Sweat must stay out of a small battery-powered sensor case that is worn on the hand at night. Design the seal between its tray and lid.

- The tray's rim is 1.5 mm wide and follows an 88 x 40 mm outline with 5 mm corner radii.
- When the two case screws are tight, hard stops leave 0.7 mm between rim and lid.
- The lid's wall stands 0.3 mm outside the rim.
- Two lid posts, 6 mm across, stand inside the case on its long middle line, 38.5 mm either side of the centre. The case screws come up into them through holes in the tray's floor.
- The seal stays on the tray when the case is opened for service.
- The screws are small and bite in plastic, so closing must take little force.
- Five a year.

Two small screws in plastic can't squeeze a hard seal along a rim some 250 mm long, so this is soft closed-cell foam, 1 mm thick. Open cells would soak up the sweat and let it through. The stops leave 0.7 mm, which presses it by 0.3 mm, or 30%. That takes up small errors in the rim, and the stops keep anyone from crushing it further.

It is one closed ring, so no joint can leak. The outside follows the tray's 88 x 40 mm outline and stays clear of the lid's wall.

The band is 2 mm wide. It covers the 1.5 mm rim and overhangs it by 0.5 mm inside, which forgives a ring glued on slightly out of place. At the ends the lid's posts come within 2.5 mm of the outline, so 0.5 mm stays free there.

A laser cuts it from sheet without a die, and it is glued to the tray's rim.

The ring can't seal the two screw holes, which pass through the tray's floor inside it: with the ring alone, sweat would creep in past the screws. So each screw goes in with a dab of silicone sealant under its head, and with a fresh one whenever the case is closed again. It is a neutral-cure grade of the alkoxy type, as the acid from the common kind attacks copper, and the oxime from other neutral grades can too. It cures for a day before the case is worn. The stops lie elsewhere, so the foam is still pressed by 0.3 mm.

CAD program (build123d, mm):

```python
"""Tray gasket. The two screw holes inside it are sealed with silicone under the screw heads."""

from build123d import *

FLOOR = (Align.CENTER, Align.CENTER, Align.MIN)
CASE = (88, 40, 13)
GASKET_T = 1


def block(x, y, z, radius=0):
    with BuildPart(mode=Mode.PRIVATE) as brick:
        with Locations((sum(x) / 2, sum(y) / 2, z[0])):
            Box(x[1] - x[0], y[1] - y[0], z[1] - z[0], align=FLOOR)
        if radius:
            fillet(brick.edges().filter_by(Axis.Z), radius)
    return brick.part


def round_case(margin, z):
    """The outline of the oximeter's tray, grown by a margin."""
    return block(*[(-size / 2 - margin, size / 2 + margin) for size in CASE[:2]], z, 5 + margin)


with BuildPart() as gasket:
    add(round_case(0, (0, GASKET_T)))
    add(round_case(-2, (0, GASKET_T)), mode=Mode.SUBTRACT)

result = gasket.part
```
